- Cover for the open front end of a steel channel that houses a roller bearing.
- The channel is 80 mm wide and 135 mm high. A side cover, fitted separately, brings the width to be hidden to 83 mm. Its front edge stands 1.5 mm ahead of the channel's front end.
- Two M4 threads are in the channel's lower flange, 30 mm apart about the middle of the 83 mm, 11 mm behind the channel's front end, and open downward.
- No screw may show on the front.
- It keeps fingers and lint off a slowly turning shaft and, on the left of the machine, off the shaft's toothed belt and pulley, which start 11 mm behind the channel's front end and can draw a finger in; the only load is a hand or a knee.
- Fitters take it off to reach the bearing.
- 600 a year, in a visible place.

The screws must be hidden and the threads face down, so the cover becomes an angle: a plate in front and a tab that runs under the channel.

It is 1.5 mm DC01, laser-cut, folded once, tumbled to soften its edges and powder coated. The plate is 83 mm wide, covering the channel and the edge of the side cover. Its top ends level with the channel's.

The tab is 50 mm wide and 23 mm long. Two 4.5 mm holes, 30 mm apart, lie 14.5 mm behind the front face. With the threads 11 mm behind the channel's end, that leaves a 2 mm gap between the plate and the channel. The side cover's edge takes up 1.5 mm of this gap, which leaves 0.5 mm there, about 0.3 mm once both are coated. With the holes at 14 mm the side cover would touch the plate, and only the play of the screws would make room for two coats of about 0.08 mm.

The part in build123d (millimetres):

```python
"""Cap for the channel's front end.

The origin is at the middle of the width, on the plate's front face and the tab's underside; y runs to the rear, z up.
"""

from itertools import pairwise
from build123d import *

SKIN = 1.5
MEMBER_H = 135
CAP_W = 83
LID_TAB = 14.5  # from the front face to the holes; keeps the plate 0.5 off the side cover's edge, for the coats
TAB_SCREWS = (-15, 15)
Y = Vector(0, 1, 0)
Z = Vector(0, 0, 1)
UP = (Align.CENTER, Align.CENTER, Align.MIN)
CUT = Mode.SUBTRACT


def seats(points, way):
    """Places at the points, with z along way."""
    return [Plane(Vector(p), z_dir=way).location for p in points]


def block(xs, ys, zs, mode=Mode.ADD):
    with Locations(tuple((a + b) / 2 for a, b in (xs, ys, zs))):
        Box(*(abs(b - a) for a, b in (xs, ys, zs)), mode=mode)


def pegs(d, length, points, way, mode=Mode.ADD):
    with Locations(*seats(points, way)):
        Cylinder(d / 2, length, align=UP, mode=mode)


def holes(d, depth, points, way):
    pegs(d, depth, points, way, CUT)


def outline(plane, points, rounds=()):
    """A polygon; rounds gives the radius at some of its corners."""
    with BuildSketch(plane) as face:
        with BuildLine():
            Polyline(*points, close=True)
        make_face()
        for corner, radius in rounds:
            fillet(face.vertices().sort_by_distance(Vector(corner))[0], radius)
    return face.sketch


def bent(plane, line, t, radius=None):
    """The section of folded sheet that lies to the left of the line, with its inside radius (one thickness)."""
    points, radius = [Vector(p) for p in line], radius or t
    ways = [(b - a).normalized() for a, b in pairwise(points)]
    lefts = [Z.cross(way) for way in ways]
    back = [p + (m + n) * (t / (1 + m.dot(n))) for p, m, n in zip(points, lefts[:1] + lefts, lefts + lefts[-1:])]
    rounds = []
    for p, q, (a, b) in zip(points[1:], back[1:], pairwise(ways)):
        inner, outer = (q, p) if a.cross(b).Z > 0 else (p, q)
        rounds += [(inner, radius), (outer, radius + t)]
    return outline(plane, points + back[::-1], rounds)


def flange(a, b, out, up, leg, t, radius=None):
    """A square flange along the outside corner a to b of a panel that ends where the bend begins."""
    run = Vector(b) - Vector(a)
    extrude(bent(Plane(Vector(a), out, out.cross(up)), [(-4 * t, 0), (0, 0), (0, leg)], t, radius), run.length, dir=run.normalized())


width = CAP_W

with BuildPart() as lid:
    block((-width / 2, width / 2), (0, SKIN), (2 * SKIN, MEMBER_H + SKIN))
    flange((-25, 0, 0), (25, 0, 0), -Z, Y, 23, SKIN)  # screwed from below
    holes(4.5, SKIN, [(u, LID_TAB, 0) for u in TAB_SCREWS], Z)

result = lid.part
```
